When a long sheet is moved on in a punch press, two air cylinders press it on to a fixed plate while the clamps let go and shift. Design the part that hangs one cylinder from the frame's head. Distances are down from the head's underside.

- Head: a flat steel plate 60 mm thick, drilled and tapped from below to suit.
- Cylinder: its rear face lies at 254 mm. It is 64 mm square, with four M8 threads on a 46.5 mm square, and points straight down.
- Load: 6 bar on a 50 mm bore, less 130 N of return spring, pushes up with 1.05 kN.
- A sheet that slips drags the pad sideways, at 518 mm, with about 0.2 x 1.05 = 0.21 kN.
- A frame wall stands 47 mm from the cylinder's axis on one side.
- 80 pieces a year, in oil mist.

The cylinder needs a stiff link 254 mm long, with screws at both ends that can be reached beside it. I turn it in one piece from C45 bar: a post of 44 mm between two flanges, each 90 mm across and 15 mm thick. Turning keeps both end faces square to the axis, so the cylinder hangs straight. It is blackened against rust.

The flanges clear the frame's wall by 2 mm. The upper one takes two M10 screws, 66 mm apart, and the lower one four M8 screws on the cylinder's own pattern.

The post is about as thick as the screws allow. The M10 heads stand 3 mm from it, and 1 mm from the fillet at its end.

The upward push hardly matters: 1050 / 1520 = 0.7 MPa. The sideways drag decides. It acts 503 mm below the post's upper end, so the post sees 210 x 503 / 8363 = 13 MPa, which is little for C45. It is stiff too: the bending of its 224 mm moves the pad by only 210 x (503³ - 279³) / (3 x 210000 x 184000) = 0.19 mm.

The part in CadQuery (millimetres):

```python
"""Hold-down bracket.

z points up from the cylinder's front face, 390 mm below the head's underside.
HEAD_Z, HOLD_Z and HOLD_POST_Z are heights above the floor.
"""

import cadquery as cq

HEAD_Z = 1490
HOLD_Z = 1100
HOLD_POST_Z = 1236
HOLD_FLANGE = (90, 15)
AIR_50_HOLES = 46.5
CLEARANCE = {4: 4.5, 5: 5.5, 6: 6.6, 8: 9, 10: 11, 12: 13.5, 16: 17.5, 20: 22}

(d, t), low, top = HOLD_FLANGE, HOLD_POST_Z - HOLD_Z, HEAD_Z - HOLD_Z

# Post with a flange at each end
p = (
    cq.Workplane("XY", origin=(0, 0, low))
    .circle(d / 2)
    .extrude(t)
    .union(cq.Workplane("XY", origin=(0, 0, low + t)).circle(44 / 2).extrude(top - low - 2 * t))
    .union(cq.Workplane("XY", origin=(0, 0, top - t)).circle(d / 2).extrude(t))
)
p = p.edges(cq.selectors.RadiusNthSelector(0)).fillet(2)
p = p.edges(cq.selectors.RadiusNthSelector(-1)).chamfer(1)

# Clearance holes: M10 in the top flange, M8 for the cylinder in the bottom one
hold_bolts = (
    cq.Workplane("XY", origin=(0, 0, top - t))
    .rarray(66, 1, 2, 1)
    .circle(CLEARANCE[10] / 2)
    .extrude(35)
)
hold_cylinder_bolts = (
    cq.Workplane("XY", origin=(0, 0, low + t))
    .rarray(AIR_50_HOLES, AIR_50_HOLES, 2, 2)
    .circle(CLEARANCE[8] / 2)
    .extrude(-30)
)

result = p.cut(hold_bolts).cut(hold_cylinder_bolts)
```
